This small pivot part sits in a robot claw's finger, which is two 3 mm plates face to face with reamed 4.5 mm holes in line. A 3 mm thick aluminium crank or link, also with a reamed 4.5 mm hole, swings through 63° on it, with its near face 0.5 mm above the finger, and must stay free when an M3 screw through the middle is tightened hard. At the finger's front pivot another part fills the last 1.4 mm of the hole from the far side, the side load reaches about 220 N if a finger is blocked at stall, and 8,000 a year are needed for dry indoor use.

If the screw itself were the pivot, its nut could be either tight or free-running. A stepped bush takes the clamping instead. It is turned from C360 brass in one chucking, so its diameters run true, and brass runs well dry against aluminium.

The journal is 4.46 mm across, which gives 0.04 mm of play. At 3.2 mm long it stands 0.2 mm proud of the crank, so the screw's head closes on the bush and not on the crank. A 7 mm collar, 0.5 mm thick, sets the crank's height.

The spigot is 4.53 mm, a light press in the 4.5 mm holes. At 4.4 mm long it passes through the first plate and 1.4 mm into the second, so it dowels the two together and stops short of the part on the far side.

The bore is 3.1 mm for the screw. Under 220 N the journal sees 220 / (4.46 × 3) = 16 MPa of bearing pressure.

The part in CadQuery (millimetres):

```python
"""Finger bush. Its long spigot dowels a finger's two plates together."""

import cadquery as cq

EAR_T = 3
SPLINE_TOP = 17.5
HORN_WEB = 2
HORN_FACE = SPLINE_TOP + HORN_WEB
PLATE = 3
STANDOFF_L = 10
CRANK_Z = HORN_FACE - EAR_T - STANDOFF_L
PIVOT_D, PIVOT_PLAY, PIVOT_PRESS, END_PLAY = 4.5, 0.04, 0.03, 0.2  # all pivot holes are reamed H7
BUSH_BORE, COLLAR_D, BUSH_EDGE, JOURNAL_EDGE = 3.1, 7, 0.3, 0.1
JOURNAL_L, COLLAR_T, SPIGOT_L = PLATE + END_PLAY, CRANK_Z - 2 * PLATE, 1.4
FINGER_BUSH = (COLLAR_T, SPIGOT_L + PLATE)


def bush(collar, spigot):
    """The journal stands on z = 0; collar and spigot lie below it."""
    journal, seat, foot = (PIVOT_D - PIVOT_PLAY) / 2, (PIVOT_D + PIVOT_PRESS) / 2, -collar - spigot
    bore = BUSH_BORE / 2
    return (
        cq.Workplane("XZ")
        .polyline([
            (bore, JOURNAL_L), (bore, foot), (seat - BUSH_EDGE, foot), (seat, foot + BUSH_EDGE), (seat, -collar), (COLLAR_D / 2, -collar),
            (COLLAR_D / 2, 0), (journal, 0), (journal, JOURNAL_L - JOURNAL_EDGE), (journal - JOURNAL_EDGE, JOURNAL_L),
        ])
        .close()
        .revolve(360, (0, 0, 0), (0, 1, 0))
    )


result = bush(*FINGER_BUSH)
```
